Each of a robot's six servo motors reads its angle from a disc magnet, 8 mm across and 3 mm thick, that must turn centred on the rotor's steel stub at up to 4,000 rpm and up to 100 °C. From the motor's rear face, the stub is 12 mm in diameter and stands out 3.5 mm, the magnet's outer face belongs at 9.5 mm under a sensor that starts 0.9 mm further out, and at least 3 mm without magnetic material must separate magnet and stub. The rear face stands still and has a 13 mm opening round the stub; 24,000 holders a year are needed.

Steel close behind the magnet would draw its field away from the sensor, so the holder must be non-magnetic. Free-cutting brass is, and it turns quickly, which counts at 24,000 a year.

The part is a short cylinder with a pocket at each end. The lower pocket, 12.04 mm, slips over the stub and is glued. The upper one, 8.1 mm wide and 2 mm deep, takes the magnet, which stands out 1 mm. The solid web between them is exactly the 3 mm of distance required, and it sets the magnet's height from the end of the stub.

The outside is 16 mm, the size of drawn bar, so it needs no turning except small chamfers. That leaves a wall of 2 mm round the stub. The skirt ends 0.8 mm above the motor's face, because the holder is wider than the opening there and must not rub.

The part in CadQuery (millimetres):

```python
"""Magnet holder."""

import cadquery as cq

SLIP = 0.04

ROTOR_STUB_D = 12
ROTOR_STUB = 3.5
MAGNET_D = 8
MAGNET_Z = 6.5

result = (
    cq.Workplane("XY", origin=(0, 0, 0.8))
    .circle(16 / 2)
    .extrude(MAGNET_Z + 2 - 0.8)
    .edges("%CIRCLE")
    .chamfer(0.3)
    .faces("<Z")
    .workplane()
    .hole(ROTOR_STUB_D + SLIP, ROTOR_STUB - 0.8)
    .faces(">Z")
    .workplane()
    .hole(MAGNET_D + 0.1, 2)
    .faces(">Z")
    .edges(cq.selectors.RadiusNthSelector(0))
    .chamfer(0.3)
)
```
